Short arms hold a loader's track frames to its hull, two to a side, four a year. Each spans 163 mm from a pad on the hull to the track frame's inner plate, square to both, with its middle 282 mm above the ground.

The pad is 280 mm long, 150 high and 20 thick. Its four M20 bolts come through from the hull, 108 mm fore and aft of the middle and 42 above and below. The track runs round the arm: keep between 80 and 500 mm above the ground.

Reckon with the whole loaded machine, 57.6 kN, standing on one track, so 29 kN on each arm, acting upward 275 mm out from the pad. Stones and mud get everywhere.

The load bends the arm upward and track pull bends it fore and aft, so a closed box suits it better than a flat bar or a channel. I saw it from S355 rectangular hollow section, 150 × 100 × 8 mm, with two square cuts at 163 mm and no other work.

The 150 mm side lies fore and aft. Upward bending at the pad is 29 kN × 0.275 m = 8 kN m. The section modulus that way is about 110 cm³, so the stress is 73 MPa, which leaves more than a factor of four to yield for knocks.

Standing the section on its short side would be stronger upward, but the 150 mm height would then fill the pad's full height and leave no ledge for welds above and below. Lying flat, it leaves 25 mm there, and 23 mm between its sides and the M20 threads. From 232 to 332 mm above the ground it's well clear of the track.

The part in build123d (millimetres):

```python
"""Outrigger, drawn standing on end: z runs along it from the middle of one end, x lies fore and aft, and y is upright on the machine."""

import math
from collections import namedtuple
from build123d import *

Round = namedtuple("Round", "x y r")


def polar(radius, angle, centre=(0, 0)):
    return (centre[0] + radius * math.cos(math.radians(angle)), centre[1] + radius * math.sin(math.radians(angle)))


def heading(a, b):
    return math.degrees(math.atan2(b[1] - a[1], b[0] - a[0]))


def corners(x, y, centre=(0, 0)):
    return [(centre[0] + a * x, centre[1] + b * y) for a in (-1, 1) for b in (-1, 1)]


FRAME_Y = 450
TRACK_Y = 745
RAIL_T = 12
RAIL_GAP = 200
RAIL_Y = TRACK_Y - RAIL_GAP / 2 - RAIL_T  # inboard face of the inner plate
OUTRIGGER = (150, 100, 8)
PAD_T = 20
OUTRIGGER_L = RAIL_Y - FRAME_Y - PAD_T


def contour(*nodes):
    """A face through corners (x, y), rounded corners (x, y, radius) and circles, Round(x, y, r), that its sides touch."""
    if sum(a[0] * b[1] - b[0] * a[1] for a, b in zip(nodes, nodes[1:] + nodes[:1])) < -1e-6:
        nodes = nodes[::-1]
    sides = []
    for a, b in zip(nodes, nodes[1:] + nodes[:1]):
        ra, rb = (n.r if isinstance(n, Round) else 0 for n in (a, b))
        out = heading(a, b) - math.degrees(math.acos((ra - rb) / math.dist(a[:2], b[:2])))
        sides.append([Vector(polar(ra, out, a)), Vector(polar(rb, out, b))])
    ways = [(b - a).normalized() for a, b in sides]
    for k, node in enumerate(nodes):
        if len(node) == 3 and not isinstance(node, Round):
            back = node[2] * math.tan(math.radians(ways[k - 1].get_angle(ways[k]) / 2))
            sides[k - 1][1] -= ways[k - 1] * back
            sides[k][0] += ways[k] * back
    edges = []
    for k, (a, b) in enumerate(sides):
        if (a - sides[k - 1][1]).length > 1e-6:
            edges.append(Edge.make_tangent_arc(sides[k - 1][1], ways[k - 1], a))
        if (b - a).length > 1e-6:
            edges.append(Edge.make_line(a, b))
    return Face(Wire(edges))


def oblong(length, width, radius=0, centre=(0, 0)):
    points = corners(length / 2, width / 2, centre)
    return contour(*[(*points[k], radius) if radius else points[k] for k in (0, 2, 3, 1)])


def blank(outline, *holes):
    return Face(outline.outer_wire(), [hole.outer_wire() for hole in holes])


def box_section(width, height, wall):
    return blank(oblong(width, height, 2 * wall), oblong(width - 2 * wall, height - 2 * wall, wall))


with BuildPart() as p:
    extrude(box_section(*OUTRIGGER), OUTRIGGER_L)

result = p.part
```
